- Four a year, two for each hand: each holds a bumper's microswitch upright on a robot's deck and lets it be set.
- Datum: on the deck, under the middle of the switch's outer face; y outward, x toward the plunger.
- Switch: 16 wide, 10.3 thick, its case 4 mm off the deck. Fixing holes for M3 at (x −5.1, z 6.9) and (5.2, 29.1); mirrored for the other hand.
- The deck has a slot 14.4 x 3.4 mm along x, centred at y 8. M3 screws come up through it, and the switch must shift 1.5 mm either way.
- The deck ends at y 16.
- A moving finger passes the plunger between y −9 and −1.
- Load 0.5 N, but the setting must keep to about 0.1 mm.

Half a newton asks for no strength. What counts is that the bracket sits square, clamps hard and does not creep, so I use a short length of 6063 angle, 3 mm thick, which gives six turns of M3 thread in either leg. No nuts have to be held behind the switch or above the foot.

Two foot screws, 8 mm apart, run in the one slot. They keep the bracket within 3° of square while it slides, and leave it 1.7 mm each way. Those 3° can still shift the plunger by 0.65 mm, so the switch's click must be tried again once both screws are tight. The foot is 15 mm wide and ends 1 mm inside the deck's edge.

The upright is 32 mm high, 2.9 above the top screw. It stands wholly outside the switch, so the finger passes freely. I drill both the pattern and its mirror image, four holes in the upright, and one piece then fits all four corners. At 18 mm long it backs the whole case.

CAD program (CadQuery, mm):

```python
"""Switch bracket. Drilled for either hand. Origin in the middle of its heel; the foot points to +y."""

import cadquery as cq

SWITCH_LIFT = 4
SWITCH_W = 16
SWITCH_HOLES = [(-13.1, SWITCH_LIFT + 2.9), (-2.8, SWITCH_LIFT + 25.1)]  # 10.3 by 22.2, from the plunger's face and the deck
SWITCH_BRACKET_L, SWITCH_BRACKET_H, SWITCH_BRACKET_T, SWITCH_FOOT, SWITCH_FOOT_Y = 18, 32, 3, 15, 8
SWITCH_FOOT_PITCH = 8
SIDES = (-1, 1)


def angle_section(a, b, t, plane):
    """A stock angle with its heel at the origin; the signs of the legs say where they point."""
    ta, tb = t * a / abs(a), t * b / abs(b)
    return cq.Workplane(plane).polyline([(0, 0), (a, 0), (a, tb), (ta, tb), (ta, b), (0, b)]).close()


bracket = (
    angle_section(SWITCH_FOOT, SWITCH_BRACKET_H, SWITCH_BRACKET_T, "YZ")
    .extrude(SWITCH_BRACKET_L / 2, both=True)
    .copyWorkplane(cq.Workplane("XY", origin=(0, 0, SWITCH_BRACKET_T)))
    .pushPoints([(i * SWITCH_FOOT_PITCH / 2, SWITCH_FOOT_Y) for i in SIDES])
    .hole(3, SWITCH_BRACKET_T)
    .copyWorkplane(cq.Workplane("XZ"))
    .pushPoints([(i * (x + SWITCH_W / 2), z) for x, z in SWITCH_HOLES for i in SIDES])
    .hole(3, SWITCH_BRACKET_T)
)

result = bracket
```
